Behind a router's table, a row of tool forks sits on a bar. Three posts carry the bar from the last cross member under the table.

- Datum: the member's rear face at mid-height. The member is an 80 mm square tube with 10 mm corner radii; the post is welded to it.
- The bar is 40 mm wide. Its underside lies 131.9 mm above the datum and its centreline 118 mm behind it. Two M8 screws come down through it, 10 mm in front of and behind its centreline.
- A dust shoe sweeps the space up to 85 mm behind the datum, from 97 mm above it upward. Nothing may stand there.
- One post carries three tools of 3.85 kg, hanging 175 mm behind the datum.
- Yearly need: 450.

A straight strut from the member to the bar would cross the space that the shoe sweeps. The post therefore runs back low and then rises. Its foot reaches only 28 mm above the datum, and the front of its upright stands at 98 mm, 13 mm clear of the shoe.

The foot is 56 mm high, which fits on the 60 mm flat between the tube's corner radii. Three tools give 113 N × 0.175 m = 20 N·m, about 2 MPa at the root, so strength does not set the thickness. The screws do: two M8 threads go down into the top edge, and 20 mm plate leaves 6 mm of steel on either side of them.

The upright is 40 mm wide, the same as the bar. The profile is laser-cut from S235 in one piece, with no bend or weld in the corner, and the blind threads are made in a jig.

The part in build123d (millimetres):

```python
"""Fork post. Cranked back from the cross member, so that the lowered shoe clears it at the table's end.

The origin is at the datum, on one side of the plate; x runs back and y up, so that FRONT points down here.
"""

import math
from collections import defaultdict, namedtuple
from functools import cache
from build123d import *

Section = namedtuple("Section", "w h wall r")
RIGHT = (1, 0, 0)
BACK = (0, 1, 0)
FRONT = (0, -1, 0)
UP = (0, 0, 1)
PITCH = {3: 0.5, 4: 0.7, 5: 0.8, 6: 1, 8: 1.25, 10: 1.5, 12: 1.75, 16: 2}  # ISO metric coarse
DRILL_POINT = math.tan(math.radians(31))  # height of a 118 degree point over its radius
LEAD_IN = 0.5
BED_TOP = 740
CROSS_TUBE = Section(80, 80, 6, 10)
CROSS_Z = BED_TOP - CROSS_TUBE.h / 2
TABLE_Y = 25
ZONE_L = 640
TABLE_END = TABLE_Y + 4 * ZONE_L
FORK_Y = 2760
FORK_GAUGE_Z = 862
FORK_T = 8
FORK_BAR = (1165, 40, 15)
FORK_BAR_Y = FORK_Y - 57
FORK_POST_T = 20
FORK_POST_FOOT = 56
VEE_Z = -11.1
VEE_D = 44.3
VEE_ROOT = 3.75
VEE_ANGLE = 60
VEE_SLOPE = math.tan(math.radians(VEE_ANGLE / 2))
FORK_SEAT = VEE_D + 0.4
FORK_LAND = 3.9
FORK_Z = FORK_GAUGE_Z + VEE_Z + (VEE_ROOT + (FORK_SEAT - VEE_D) * VEE_SLOPE - FORK_LAND - FORK_T) / 2
Bore = namedtuple("Bore", "kind d at way depth through sink head pitch", defaults=(True, 0, 0, 0))


def tapped(m, points, way, depth, blind=False, pitch=None):
    """Tapped holes; a blind one is drilled three pitches deeper than its thread."""
    return [Bore("tap", m, p, way, depth, not blind, pitch=pitch or PITCH[m]) for p in points]


def grid(xs, ys, zs):
    xs, ys, zs = (v if isinstance(v, (list, tuple)) else [v] for v in (xs, ys, zs))
    return [(x, y, z) for x in xs for y in ys for z in zs]


def both(value, middle=0):
    return [middle - value, middle + value]


def seat(origin, z=UP, x=None):
    """A place whose z axis points along z."""
    return Location(Plane(origin, x or (BACK if abs(z[0]) > 0.99 else RIGHT), z))


def drill(holes):
    """Cuts a table of holes in the part that is being built."""
    alike = defaultdict(list)
    for hole in holes:
        alike[hole._replace(at=None, way=None)].append(seat(hole.at, hole.way))
    for hole, places in alike.items():
        with Locations(*places):
            add(hole_form(hole), mode=Mode.SUBTRACT)


def core_of(hole):
    """Diameter and depth of the drill that goes first."""
    if hole.kind == "tap":
        return round(hole.d - hole.pitch + 0.01, 1), hole.depth + 3 * hole.pitch
    if hole.kind == "ream":
        return round(hole.d - 0.3, 1), hole.depth + 0.5
    return hole.d, hole.depth


@cache
def hole_form(hole):
    r, (core, reach) = hole.d / 2, core_of(hole)
    mouth = [(hole.head / 2, -1), (hole.head / 2, hole.sink), (r, hole.sink)] if hole.sink else [(r, -1)]
    if hole.kind == "ream":
        mouth = [(r + LEAD_IN, -1), (r + LEAD_IN, 0), (r, LEAD_IN)]
    end = [(r, hole.depth + 1), (0, hole.depth + 1)]
    if not hole.through:
        end = list(dict.fromkeys([(r, hole.depth), (core / 2, hole.depth), (core / 2, reach), (0, reach + core / 2 * DRILL_POINT)]))
    with BuildPart() as form:
        revolve(outline([(0, -1), *mouth, *end], Plane.XZ), Axis.Z)
    return form.part


def outline(points, plane=Plane.XY, radius=0):
    """A closed polygon as a sketch, its corners rounded."""
    area = sum(a[0] * b[1] - a[1] * b[0] for a, b in zip(points, [*points[1:], points[0]]))
    with BuildSketch(plane) as sketch:
        Polygon(*(points if area > 0 else points[::-1]), align=None)
        if radius:
            fillet(sketch.vertices(), radius)
    return sketch.sketch


FORK_POST_U, FORK_POST_H = FORK_BAR_Y - TABLE_END, FORK_Z - FORK_BAR[2] - CROSS_Z
FORK_POST_HOLES = tapped(8, grid(both(10, FORK_POST_U), FORK_POST_H, FORK_POST_T / 2), FRONT, 18, blind=True)

(near, far), foot, knee = both(FORK_BAR[1] / 2, FORK_POST_U), FORK_POST_FOOT / 2, 20
with BuildPart() as post:
    extrude(outline([(0, -foot), (far - 2 * knee, -foot), (far, 2 * knee - foot), (far, FORK_POST_H), (near, FORK_POST_H), (near, foot + knee), (near - knee, foot), (0, foot)]), FORK_POST_T)
    drill(FORK_POST_HOLES)

result = post.part
```
